Two belt pulleys in a robot's forearm are open at their outer ends. One common part must hold each pulley on its motor shaft and keep the belt from running off.

1. The pulleys are 64.8 and 54.7 mm across their teeth. The belt's back stands 2.5 mm outside that.
2. Each pulley has a flat end with a bore of 24 or 19 mm, and ends 1 mm beyond the shaft's tip.
3. The shaft has a central M8 thread. The screw's head is 14 mm across and 4.4 mm high.
4. A cover's inner face lies 11 mm from the pulley's end.
5. The part turns with the shaft at up to 4,200 rpm, in a dry, closed room.
6. Each robot has two, which makes 300 a year.

A plain disc does both jobs. The larger pulley sets its size: the belt's back there is 69.8 mm across, so a 74 mm disc stands 2 mm above it. On the smaller pulley it stands higher still, and one part serves both.

The disc is 3 mm S355. Between the screw's head and the edge of the 24 mm bore it spans only 5 mm, so it clamps without dishing much. With the head it takes up 7.4 of the 11 mm to the cover. The pulley stands 1 mm proud of the shaft, so the disc presses on the pulley.

The single 9 mm hole clears the M8 screw. The disc is laser-cut, tumbled so that its rim doesn't cut the belt, and zinc-plated.

CAD program (build123d, mm):

```python
"""Pulley cap."""

from functools import cache
from build123d import *

CLEARANCE = {3: 3.4, 4: 4.5, 5: 5.5, 6: 6.6, 8: 9, 10: 11, 12: 13.5, 16: 17.5}  # ISO 273 medium
WASHER_T = 3
PULLEY_CAP_D = 74


@cache
def hole_shape(d, depth, tap_drill, drilled, sink):
    mouth = [(sink[0] / 2, 0), (sink[0] / 2, -sink[1]), (d / 2, -sink[1])] if sink else [(d / 2, 0)]
    run_out = [(tap_drill / 2, -depth), (tap_drill / 2, -drilled)] if drilled > depth else []
    return turned([(0, 0), *mouth, (d / 2, -depth), *run_out, (0, -drilled)])


def drill(*groups):
    """Cuts these holes into the piece that is being built."""
    if groups:
        add([p * hole_shape(h.d, h.depth, h.tapped and h.tap_drill, h.drilled, h.sink) for h in groups for p in h.places], mode=Mode.SUBTRACT)


def outline(corners, plane=Plane.XY):
    """A polygon through (u, v) or, with a rounded corner, (u, v, radius)."""
    with BuildSketch(plane) as sketch:
        add(Face(Wire.make_polygon([c[:2] for c in corners])))
        for radius in sorted({c[2] for c in corners if len(c) > 2 and c[2]}):
            spots = [Vector(*c[:2]) for c in corners if c[2:] == (radius,)]
            fillet([v for v in sketch.vertices() if any((Vector(v) - s).length < 1e-4 for s in spots)], radius)
    face = sketch.sketch.face()
    return face if face.normal_at().dot(plane.z_dir) > 0 else -face


def turned(profile):
    """A profile of (r, z) revolved about z."""
    with BuildPart() as part:
        revolve(outline(profile, Plane.XZ), Axis.Z)
    return part.part


def plate(shape, thick, *holes):
    """A flat piece on z = 0, with its round holes."""
    with BuildPart() as part:
        extrude(shape, amount=thick)
        drill(*holes)
    return part.part


def disc(d, hole_d=0):
    with BuildSketch() as sketch:
        Circle(d / 2)
        if hole_d:
            Circle(hole_d / 2, mode=Mode.SUBTRACT)
    return sketch.sketch


result = plate(disc(PULLEY_CAP_D, CLEARANCE[8]), WASHER_T)
```
